In a small two-fingered gripper, this crank sits on the servo and moves one finger directly and the other through a mating crank that turns equally the opposite way, 28.5 mm away. Its datum is the servo's axis, where a horn offers an M3 centre screw and four M3 threads on a 14 mm circle; the finger's pivot, a journal of 4.45 mm diameter and 2.2 mm length, lies 30.5 mm out, and the crank swings from 2.5° to 78° off the gripper's centreline, away from its mate. The centre distance can stray by 0.15 mm, the servo stalls at 1.7 N m, which a single blocked finger may send through the teeth, and 2,000 cranks are needed a year for dry indoor use.

Equal and opposite motion at 28.5 mm calls for two pitch circles of that diameter: 19 teeth of module 1.5. The swing is only 75.5°, so I cut a sector with eight gaps on one side, which covers the contact with about a tooth to spare at each end. The rest is an arm 10.5 mm wide, out to the finger's pivot.

A plate of 2 mm leaves 0.2 mm of end play on the 2.2 mm journal. Teeth, arm and holes come from one laser cut, so no gear cutter is needed; centre and eye are reamed.

At stall the teeth see 1.7 / 0.01425 = 119 N. By Lewis's formula that is 119 / (2 × 1.5 × 0.31) = 128 MPa, about half the yield of 6061-T6.

The teeth are thinned for 0.25 mm of backlash, which takes up 0.34 mm of closer centres. The 3.1 mm bore centres the crank on the M3 screw, two screws into the horn carry the torque, and the 4.5 mm eye runs with 0.05 mm of play.

The model, in build123d:

```python
"""Driven crank. Its reamed centre hole sits close on the screw in the servo's shaft."""

from math import acos, asin, cos, degrees, radians, sin, tan
from build123d import *

CLEAR_M3 = 3.4
HORN_CIRCLE = 14
ARM_T = 2
GEAR_MODULE, GEAR_TEETH, GEAR_BACKLASH = 1.5, 19, 0.25
GEAR_Y = GEAR_MODULE * GEAR_TEETH / 2
CRANK_LONG, CRANK_WIDE = 30.5, 10.5
BUSH_EYE = 4.5
BUSH_BORE = 3.1


def polar(radius, angle, centre=(0, 0)):
    return centre[0] + radius * cos(radians(angle)), centre[1] + radius * sin(radians(angle))


def arcs_and_lines(runs):
    """A face through single points and three-point arcs, joined by straight lines."""
    runs, edges = [[Vector(p) for p in run] for run in runs], []
    for run, following in zip(runs, runs[1:] + runs[:1]):
        if len(run) == 3:
            edges.append(Edge.make_three_point_arc(*run))
        if (following[0] - run[-1]).length > 1e-6:
            edges.append(Edge.make_line(run[-1], following[0]))
    face = Face(Wire(edges))
    return face if face.normal_at().Z > 0 else -face


def disc(d, at=(0, 0)):
    return Face(Wire.make_circle(d / 2, Plane((*at, 0))))


def ring_of(count, start=0, centre=(0, 0), d=HORN_CIRCLE):
    return [polar(d / 2, start + 360 / count * k, centre) for k in range(count)]


first_gap = 70
holes = [disc(BUSH_BORE), *(disc(CLEAR_M3, p) for p in ring_of(2))]

pitch_r, step, rim = GEAR_Y, 360 / GEAR_TEETH, GEAR_Y - 0.9
base, tip, root = pitch_r * cos(radians(20)), pitch_r + GEAR_MODULE, pitch_r - 1.25 * GEAR_MODULE
involute = lambda r: degrees(tan(acos(base / r)) - acos(base / r))
half = lambda r: step / 4 - degrees(GEAR_BACKLASH / 4 / pitch_r) + involute(pitch_r) - involute(r)
flank = (base, (pitch_r + tip) / 2 - 0.4, tip)
gaps = [first_gap + k * step for k in range(8)]
arm, eye = CRANK_WIDE / 2, degrees(asin(CRANK_WIDE / 2 / rim))
runs = [[polar(arm, angle, (CRANK_LONG, 0)) for angle in (-90, 0, 90)], [polar(rim, angle) for angle in (eye, 45, gaps[0] - step / 2 + half(base))]]
for gap in gaps:
    runs.append([polar(root, gap + angle) for angle in (half(base) - step / 2, 0, step / 2 - half(base))])
    if gap != gaps[-1]:
        runs += [[polar(r, gap + step / 2 - half(r)) for r in flank], [polar(r, gap + step / 2 + half(r)) for r in reversed(flank)]]
runs.append([polar(rim, angle) for angle in (gaps[-1] + step / 2 - half(base), 270, 360 - eye)])
with BuildPart() as part:
    with BuildSketch():
        add(arcs_and_lines(runs))
        add([disc(BUSH_EYE, (CRANK_LONG, 0)), *holes], mode=Mode.SUBTRACT)
    extrude(amount=ARM_T)

result = part.part
```
